Design the hub of a running wheel for a robot that hangs from a rail. It carries a soft polyurethane tyre, 60 mm over the tread and 15 wide.

Datum: the hub's face toward the rail's web, z = 0, with z rising outward along the axle. The tread runs from z = 0 to 15.
- The axle is 10 mm, and its 15 mm head bears on z = 0.
- A key 3 x 3 x 8 to DIN 6885 is centred at z = 4.5.
- The inner ring of a 6000 bearing begins at z = 9 and must be clamped against the hub.
- That bearing sits in a fixed boss of 32 mm diameter, which reaches in to z = 7. The hub turns round it.

Worst load is 1.3 kN on the tread, with 2.6 N m of drive. Indoor use. 480 a year.

The fixed boss reaches inside the wheel, so the hub has to be a cup. A recess of 35 mm clears the 32 mm boss by 1.5 all round, and its floor at z = 6 clears it by 1. A small centre boss of 15 mm rises to z = 9 and meets only the bearing's inner ring.

The web is 6 thick. The rim is 48 across, which leaves 6 mm for the tyre and 6.5 of metal over the recess. A groove 3 wide and 1 deep locks the tyre, which is moulded on.

The drive puts 2.6 / 0.005 = 520 N on the key. On the 4 mm of its straight length that lie in the web, and 1.2 of height, that is 108 MPa, which 6061-T6 bears. Over the keyway the centre boss keeps only 1.1 mm, so the web does the work there.

Turned from bar: rim, recess and reamed bore in one chucking, so that the tread runs true. The keyway is broached.

The part in FreeCAD (millimetres):

```python
"""Wheel hub."""

import FreeCAD as App
import Part
from FreeCAD import Vector

WHEEL_W = 15
WHEEL_Y = 23
HUB_D = 48
AXLE_D = 10
BEARING_GAP, HUB_WEB, HUB_BOSS_D, HUB_RECESS_D = 9, 6, 15, 35  # the inner bearing of each axle stands inside its wheel
KEY_W = 3
KEYWAY = 6.4
CHEEK_Y = 43
CHEEK_T = 14


def broken(steps):
    """The steps (diameter, z) of a turned face; a third number chamfers that corner."""
    points, out = [Vector(s[0] / 2, 0, s[1]) for s in steps], []
    for k, (step, p) in enumerate(zip(steps, points)):
        if len(step) > 2:
            out += [p + (points[(k + way) % len(points)] - p).normalize() * step[2] for way in (-1, 1)]
        else:
            out.append(p)
    return out


def turned(steps):
    """Revolves a closed run of steps about z."""
    points = broken(steps)
    face = Part.Face(Part.makePolygon(points + points[:1]))
    return face.revolve(Vector(0, 0, 0), Vector(0, 0, 1), 360)


BEARINGS = {625: (5, 16, 5), 626: (6, 19, 6), 698: (8, 19, 6), 6000: (10, 26, 8), 6901: (12, 24, 6), 6902: (15, 28, 7)}


def keyway(start, end):
    return Part.makeBox(KEY_W, KEYWAY, end - start, Vector(-KEY_W / 2, 0, start))


CHEEK_OUT = CHEEK_Y + CHEEK_T
CHEEK_SEAT = 2 * BEARINGS[6000][2] + BEARING_GAP
HUB_L, HUB_BORE = CHEEK_OUT - CHEEK_SEAT - WHEEL_Y, AXLE_D + 0.02
HUB_RIM = [(HUB_D, 0), (HUB_D, 6), (HUB_D - 2, 6), (HUB_D - 2, 9), (HUB_D, 9), (HUB_D, WHEEL_W)]  # the tyre is moulded into the groove
HUB_RECESS = [(HUB_RECESS_D, WHEEL_W, 0.3), (HUB_RECESS_D, HUB_WEB), (HUB_BOSS_D, HUB_WEB), (HUB_BOSS_D, HUB_L)]  # round the fixed boss
HUB_STEPS = [(HUB_BORE, 0, 0.6), *HUB_RIM, *HUB_RECESS, (HUB_BORE, HUB_L, 0.3)]

hub = turned(HUB_STEPS).cut(keyway(0, HUB_L))

result = hub
Part.show(result)
```
